A plug-in meter needs a neutral reference from its adapter. Your contact grips that one blade, 19 mm wide and 2.4 mm thick, and passes under 0.1 A. About 12 N a side is enough. Make 10,000 a year.

Take heights from the adapter's back and centre everything on the blade. The contact stands on a plastic pedestal with its top at z = 17, held by one 2.9 mm tapping screw with a 5.5 mm head, driven from above. Plastic cheeks, 11.4 mm apart, rise to z = 22 on both broad sides. The blade comes down through a slot whose underside is at z = 46.8; the pocket there is about 21 mm long.

The lead arrives from below the contact (the -y side) with a 4.8 x 0.8 mm push-on receptacle to IEC 61210, pushed on 7 mm at the pedestal's level. Lead and blade are both tinned or plated.

With so little current, spring matters more than conductivity, so one strip of phosphor bronze can be contact, spring and terminal. At 0.8 mm it is also the thickness of the push-on tab, which grows straight out of the base. The tab carries the strip through the progressive die, and a multi-slide folds up the leaves.

The base is 11.2 mm wide and sits between the cheeks, which stop it turning about its single screw. The leaves lean in to a gap of about 0.9 mm at z = 40, then flare out to catch the blade. The blade moves each leaf 0.75 mm. For a leaf 18 mm wide on a rigid root, with E = 110 GPa, 3EI x 0.75 / 23³ gives about 16 N. The slit and the curved base give as well, which leaves 10 to 13 N, about what is asked.

The screw has to get past the closed leaves. A 6 mm slit from z = 31 upwards lets its 5.5 mm head through and makes two fingers a side. The tab has the standard 1.4 mm detent hole.

The part in OpenSCAD (millimetres):

```openscad
// Neutral jaw.

$fn = 96;

POCKET_TOP = 49;
JAW_W = 18;
JAW_TIP = 46;
FLARE = 22;
NEUTRAL_T = 0.8;
NEUTRAL_R = 2.4;
NEUTRAL_W = 11.2;
NEUTRAL_Z = 17;
NEUTRAL_KNEE = 24;
NEUTRAL_GRIP = 40;
NEUTRAL_GAP = 0.6;
NEUTRAL_SLIT = 6;  // the jaw's screw goes in between its fingers
NEUTRAL_SLIT_Z = 31;
NEUTRAL_HOLE = 3.1;
TAB_W = 4.8;
TAB_L = 7;
DETENT_D = 1.4;
DETENT_BACK = 3.3;
eps = 0.01;

function reverse(points) = [for (i = [len(points) - 1 : -1 : 0]) points[i]];

// A right half outline, drawn from top to bottom, and its mirror image.
function both(points) = concat([for (p = points) [-p.x, p.y]], reverse(points));

FLARE_SLOPE = tan(FLARE);
NEUTRAL_X = (NEUTRAL_W - NEUTRAL_T) / 2;
PINCH_X = (NEUTRAL_GAP + NEUTRAL_T) / 2;
NEUTRAL = both([
    [PINCH_X + (JAW_TIP - NEUTRAL_GRIP) * FLARE_SLOPE, JAW_TIP],
    [PINCH_X, NEUTRAL_GRIP],
    [NEUTRAL_X, NEUTRAL_KNEE],
    [NEUTRAL_X, NEUTRAL_Z + NEUTRAL_T / 2]
]);

function unit(v) = v / norm(v);
function heading(v) = atan2(v.y, v.x);
function left(a) = [-sin(a), cos(a)];

// The arc that rounds corner b between a and c, shifted to the left by d.
function bend(a, b, c, radius, d) =
    let (
        u = unit(b - a),
        v = unit(c - b),
        turn = atan2(cross(u, v), u * v),
        r = sign(turn) * radius,
        centre = b - u * radius * tan(abs(turn) / 2) + r * left(heading(u)),
        steps = $fn / 4
    )
    [for (i = [0 : steps]) centre - (r - d) * left(heading(u) + turn * i / steps)];

// One side of a band, at a distance d to the left of its middle line.
function side(points, radius, d) =
    let (n = len(points))
    concat(
        [points[0] + d * left(heading(points[1] - points[0]))],
        [for (i = [1 : n - 2]) each bend(points[i - 1], points[i], points[i + 1], radius, d)],
        [points[n - 1] + d * left(heading(points[n - 1] - points[n - 2]))]
    );

// A face of even width along a middle line with rounded corners.
module band(points, width, radius) {
    polygon(concat(side(points, radius, width / 2), reverse(side(points, radius, -width / 2))));
}

// 4.8 x 0.8 push-on tab to IEC 61210
module tab() {
    end = -JAW_W / 2 - TAB_L;
    translate([0, 0, NEUTRAL_Z])
        linear_extrude(NEUTRAL_T)
            difference() {
                polygon([
                    [-TAB_W / 2 + NEUTRAL_T, end],
                    [TAB_W / 2 - NEUTRAL_T, end],
                    [TAB_W / 2, end + NEUTRAL_T],
                    [TAB_W / 2, 0],
                    [-TAB_W / 2, 0],
                    [-TAB_W / 2, end + NEUTRAL_T]
                ]);
                translate([0, DETENT_BACK + end])
                    circle(d = DETENT_D);
            }
}

module slit() {
    rotate([90, 0, 90])
        linear_extrude(2 * NEUTRAL_W, center = true)
            offset(r = NEUTRAL_T) offset(delta = -NEUTRAL_T)
                translate([-NEUTRAL_SLIT / 2, NEUTRAL_SLIT_Z])
                    square([NEUTRAL_SLIT, POCKET_TOP - NEUTRAL_SLIT_Z]);
}

difference() {
    union() {
        rotate([90, 0, 0])
            linear_extrude(JAW_W, center = true)
                band(NEUTRAL, NEUTRAL_T, NEUTRAL_R + NEUTRAL_T / 2);
        tab();
    }
    slit();
    translate([0, 0, NEUTRAL_Z - eps])
        cylinder(d = NEUTRAL_HOLE, h = NEUTRAL_T + 2 * eps);
}
```
